A robot's forearm is rolled by a motor beside the roll axis, through spur gears in a grease-filled chamber. This plate closes the chamber and holds the motor. Datum: the roll axis on the housing's rear face, y and z across it.

- Gears: module 1.5, with 50 teeth on the axis and 30 on the motor, which lies toward −y. Their mesh depends on this piece.
- Motor: 50 mm pilot, 3 high, four M5 screws on a 70 circle at 45°, through a 6 mm flange.
- A lip seal, 55 across and 4 wide, sits on the roll axis.
- The chamber opens in the housing's rear face as two joined bores: 84 mm on the roll axis and 56 mm on the motor's.
- Housing: M5 threads at y −84 and 38, z ±38; two 6 mm pins stand at y −42, z ±38.
- Free room behind the housing: y −95 to 52, z ±49.
- Motor torque peaks at 4.5 N m.
- 400 a year; no grease may leak.

What matters here is position. The gears mesh at 1.5 × (50 + 30) / 2 = 60 mm, so the motor's bore lies at y −60. That bore, the seal's bore and the two reamed pin holes are machined after the outline is laser cut, because a cut edge is too rough for a seal and too loose for a mesh. The pins, not the screws, then fix both centres.

The load is small: the teeth push with 4.5 / 0.0225 = 200 N. So 6 mm of mild steel is enough. It takes the 4 mm seal and the 3 mm pilot, and gives the motor's M5 screws a full thread diameter. Steel threads also stand repeated motor changes. The plate is blackened.

Between the 50 and 55 mm bores 7.5 mm of steel remains. The outline, y −92 to 48 and z ±46 with 9 mm corners, covers the outer screws and keeps 3 mm or more from the room's walls.

Two of the motor's threaded holes, at y −35, z ±25, lie over the chamber's edge and open 1.4 mm into the grease. With dry threads they would leak, so the motor's screws come coated with a thread lock that seals. The plate and the motor's flange are both bedded in liquid gasket. Blackening leaves the plate oily, so its threads and faces are degreased first. A motor change takes new screws and fresh gasket.

The model, in CadQuery:

```python
"""Roll motor plate. x runs along the roll axis, toward the motor; the housing's rear face is at x = -128."""

import cadquery as cq

CLEARANCE = {5: 5.5}
PIN = (6, 16)

# the servo motor's flange
SMALL_PCD = 70
SMALL_SCREW = 5
SMALL_PILOT = 50

ELBOW_FRONT = -128
ROLL_MODULE = 1.5
ROLL_PINION = 30
ROLL_GEAR = 50
ROLL_MOTOR_Y = -ROLL_MODULE * (ROLL_PINION + ROLL_GEAR) / 2
ROLL_PLATE_POINTS = [(y, z) for y in (-84, 38) for z in (-38, 38)]
ROLL_PLATE_PINS = [(-42, z) for z in (-38, 38)]  # the pins fix the gears' centres and the seal's
ROLL_SHAFT = 45
ROLL_MOTOR_PLATE = 6
ROLL_SEAL = (ROLL_SHAFT, 55, 4)
SEAT_CHAMFER = 0.4

plate = (
    cq.Workplane("YZ", origin=(ELBOW_FRONT, 0, 0))
    .center((-92 + 48) / 2, 0)
    .rect(48 + 92, 46 + 46)
    .extrude(ROLL_MOTOR_PLATE)
    .edges("|X")
    .fillet(9)
)

# seats for the motor's pilot and the shaft seal, chamfered on the motor side
plate = (
    plate.faces(">X").workplane(origin=(0, 0, 0))
    .pushPoints([(ROLL_MOTOR_Y, 0)])
    .hole(SMALL_PILOT)
    .faces(">X").workplane(origin=(0, 0, 0))
    .pushPoints([(0, 0)])
    .hole(ROLL_SEAL[1])
    .faces(">X")
    .edges()
    .filter(lambda e: e.geomType() == "CIRCLE" and e.radius() > 20)
    .chamfer(SEAT_CHAMFER)
)

# plate screws and dowels
plate = (
    plate.faces(">X").workplane(origin=(0, 0, 0))
    .pushPoints(ROLL_PLATE_POINTS)
    .hole(CLEARANCE[5])
    .faces(">X").workplane(origin=(0, 0, 0))
    .pushPoints(ROLL_PLATE_PINS)
    .hole(PIN[0])
)

# motor screws; two open into the grease; the thread lock on their screws seals them
plate = (
    plate.faces(">X").workplane(origin=(0, ROLL_MOTOR_Y, 0))
    .polarArray(SMALL_PCD / 2, 45, 360, 4)
    .hole(SMALL_SCREW)
)

result = plate
```
